Children push driven toys along by hand, and that breaks gear teeth. The last gear of this drive should therefore slip on its axle at about 70 mN m; normal running takes 25, and 41 at most.

Measure along the axle from the face of the clutch dog, a nylon disc fixed to it. On that face stand eight radial ridges, 0.5 mm high, from 3.6 to 5.7 mm radius, 0.4 mm wide on top, with 45-degree flanks. The dog's hub, 4.6 mm across, reaches to 1.6 mm; beyond it the axle is 3.2 mm. A spring 4.6 mm across outside presses the gear onto the dog with 11 N from the far side, at 2.7 mm.

The driving pinion has 12 teeth of module 0.5 with shift +0.3, its axis 10.5 mm away; the ratio is 2.5 to 1. It reaches from 0.1 to 3.7 mm, where a larger wheel begins. Greased. 200,000 a year.

The gear itself is half of the clutch: eight grooves in its face sit on the dog's ridges. With 11 N at a mean radius of 4.65 mm, 45-degree flanks give 51 mN m without friction, and about 70 with a friction coefficient of 0.15. The grooves' floors stay 0.1 mm clear of the ridges, so the gear rests on the flanks and not on the tops.

When it slips, it climbs 0.4 mm. It is 2.6 mm wide and starts at 0.1 mm, so it then reaches 3.1 mm. It stays in mesh and keeps 0.6 mm from the larger wheel.

The 30 teeth have a shift of −0.3, to match the pinion at 10.5 mm. At 70 mN m a tooth carries 70 / 7.5 = 9 N. The stepped bore turns on hub and axle with 0.15 mm of play, and the step leaves a face for the spring. Moulded acetal slides well on the nylon dog and needs no finishing.

The model, in FreeCAD:

```python
"""Axle gear. It turns loose on the dog's hub, and the spring presses it onto the ridges.

The axle is the y axis. The dog's face lies at y = -6.7, and the brief's distances run from there toward +y.
"""

import math
import FreeCAD as App
import Part
from FreeCAD import Vector

LEAD_IN = 0.3
AXLE_BODY = 3.2
DOG_FACE = -6.7
DOG_HUB = 4.6
DOG_SEAT = -5.1
RIDGES, RIDGE_SPAN, RIDGE_HEIGHT, RIDGE_TIP = 8, (3.6, 5.7), 0.5, 0.4  # flanks of 45 degrees: it slips at about 70 mN m, which is 9 N at the last mesh
MODULE, SHIFT, BACKLASH = 0.5, 0.3, 0.08
FINAL_TEETH = 30
FINAL_FACE = 2.6
GEAR_PLAY = 0.15
FINAL_Y = -4


def polar(r, degrees):
    return r * math.cos(math.radians(degrees)), r * math.sin(math.radians(degrees))


def section(points):
    """A face through points; a list of one point is the middle of an arc."""
    edges = []
    for k, point in enumerate(points):
        before, after = points[k - 1], points[(k + 1) % len(points)]
        if isinstance(point, list):
            edges.append(Part.Arc(before, point[0], after).toShape())
        elif not isinstance(after, list):
            edges.append(Part.LineSegment(point, after).toShape())
    return Part.Face(Part.Wire(edges))


def pin(d, y0, y1):
    return Part.makeCylinder(d / 2, y1 - y0, Vector(0, y0, 0), Vector(0, 1, 0))


def funnel(d, mouth, outward, lead=LEAD_IN):
    """The lead-in of a hole whose mouth faces +y (outward 1) or -y (-1)."""
    bottom = mouth - outward * (lead + 0.2)
    return Part.makeCone(d / 2 - 0.2, d / 2 + lead + 0.1, lead + 0.3, Vector(0, bottom, 0), Vector(0, outward, 0))


def teeth(count, shift, y0, y1):
    """An involute spur gear about y, with a tooth on +x. Pressure angle 20 degrees."""
    alpha, pitch = math.radians(20), MODULE * count / 2
    base = pitch * math.cos(alpha)
    root = pitch + MODULE * (shift - 1.25)
    tip = pitch + MODULE * (shift + (1 if count > 10 else 0.8))

    def involute(angle):
        return math.tan(angle) - angle

    def half(r):
        thickness = MODULE * (math.pi / 2 + 2 * shift * math.tan(alpha)) - BACKLASH / 2
        return math.degrees(thickness / (2 * pitch) + involute(alpha) - involute(math.acos(min(base / r, 1))))

    def spot(r, angle):
        x, z = polar(r, angle)
        return Vector(x, y0, z)

    def flank(k, s):
        start, foot_spot, middle, end = [spot(r, 360 * k / count + s * half(r)) for r in (root, foot, (foot + tip) / 2, tip)]
        return [start, foot_spot, [middle], end]

    foot, points = max(base, root + 0.1), []
    for k in range(count):
        points += flank(k, -1) + flank(k, 1)[::-1]
    return section(points).extrude(Vector(0, y1 - y0, 0))


def clutch_ridges(more=0.0):
    """The dog's ridges. With more, they are longer and higher: the gear's grooves."""
    inner, outer = RIDGE_SPAN[0] - 2 * more, RIDGE_SPAN[1] + 2 * more
    tip, foot, top = RIDGE_TIP / 2 - more, RIDGE_TIP / 2 + RIDGE_HEIGHT, DOG_FACE + RIDGE_HEIGHT + more
    profile = section([Vector(inner, DOG_FACE, -foot), Vector(inner, top, -tip), Vector(inner, top, tip), Vector(inner, DOG_FACE, foot)])
    ridge = profile.extrude(Vector(outer - inner, 0, 0))
    return [ridge.rotated(Vector(0, 0, 0), Vector(0, 1, 0), -360 * k / RIDGES) for k in range(RIDGES)]


gear = teeth(FINAL_TEETH, -SHIFT, FINAL_Y - FINAL_FACE, FINAL_Y)
for tool in [pin(DOG_HUB + GEAR_PLAY, -10, DOG_SEAT + 0.1), *clutch_ridges(0.1)]:
    gear = gear.cut(tool)
gear = gear.cut(pin(AXLE_BODY + GEAR_PLAY, -10, 0))
gear = gear.cut(funnel(AXLE_BODY + GEAR_PLAY, FINAL_Y, 1, LEAD_IN / 2))

result = gear
Part.show(result)
```
